- The padding of a round stool seat that a drummer of up to 150 kg sits on for hours.
- Datum: the top of a flat plywood board, 328 mm across, to which it is glued. The flanges of four T-nuts, 17 mm across and centred 66 mm from the middle, stand 1.2 mm above it.
- Cover: stretched cloth. Its inside is 328 mm across from the board to 25 mm up. Above that a second layer laps inside, and the room is 326 mm across.
- The upper rim must be rounded, so that it doesn't cut into the thighs while the feet work pedals.
- The padding may be up to 55 mm high.
- The cover must lie smooth, with no hollow at the seam.
- 20,000 a year.

Polyurethane foamed in a shut mould comes out with its crown and rounded rim finished. Cutting from slab would leave both to be shaped by hand.

The foam is 46 mm thick in the middle, where most of the weight sits. The top is flat for the central 80 mm, then falls gently to about 40 mm at the shoulder. There an 8 mm radius turns it down into the side, so no hard edge meets the thighs.

The side keeps the board's full 328 mm up to 25 mm, where the second layer of cloth begins, and steps in to 326 mm there, as the cover's inside does. A plain taper between the two widths would fall away from the cloth, by 1 mm all round just under the second layer, and leave a hollow at the seam. The taper would help the cushion out of its mould, but soft foam comes out of a straight side too. The underside is flat, for glue over the whole board, and gives way over the T-nuts' flanges.

CAD program (FreeCAD, mm):

```python
"""Cushion. Z = 0 lies 13 mm below the top of the board, which is at board_top."""

import math

import FreeCAD as App
import Part
from FreeCAD import Vector

seat_r, vinyl = 165, 1
board_t = 12
board_r, board_top = seat_r - vinyl, vinyl + board_t
band_h = 45
seam_lap, shoulder, crown_r, crown_z = 7, 9, 40, 60

# Half section of the padded top, inset from the outside of the cover's top
r, top = board_r - vinyl, crown_z - vinyl
rim_r = shoulder - vinyl


def rim(angle):
    """Point on the rounded shoulder, at an angle in degrees up from the band."""
    a = math.radians(angle)
    return Vector(r - rim_r + rim_r * math.cos(a), 0, band_h + rim_r * math.sin(a))


# The crown's arc leaves the flat top level and falls to the shoulder
crown_start, crown_end = Vector(crown_r, 0, top), rim(85)
run, drop = crown_end.x - crown_r, top - crown_end.z
arc_r = (run**2 + drop**2) / (2 * drop)
half = math.atan2(drop, run)  # half the angle that the arc spans
crown_mid = Vector(crown_r + arc_r * math.sin(half), 0, top - arc_r * (1 - math.cos(half)))

band_top = Vector(r, 0, band_h)
outline = Part.makePolygon([
    band_top,
    Vector(r, 0, band_h - seam_lap),
    Vector(board_r, 0, band_h - seam_lap),  # steps out under the edge of the cover's second layer
    Vector(board_r, 0, board_top),
    Vector(0, 0, board_top),
    Vector(0, 0, top),
    crown_start,
])
section = Part.Wire(outline.Edges + [
    Part.Arc(crown_start, crown_mid, crown_end).toShape(),
    Part.Arc(crown_end, rim(42.5), band_top).toShape(),
])
cushion = Part.Face(section).revolve(Vector(0, 0, 0), Vector(0, 0, 1), 360)

result = cushion
Part.show(result)
```
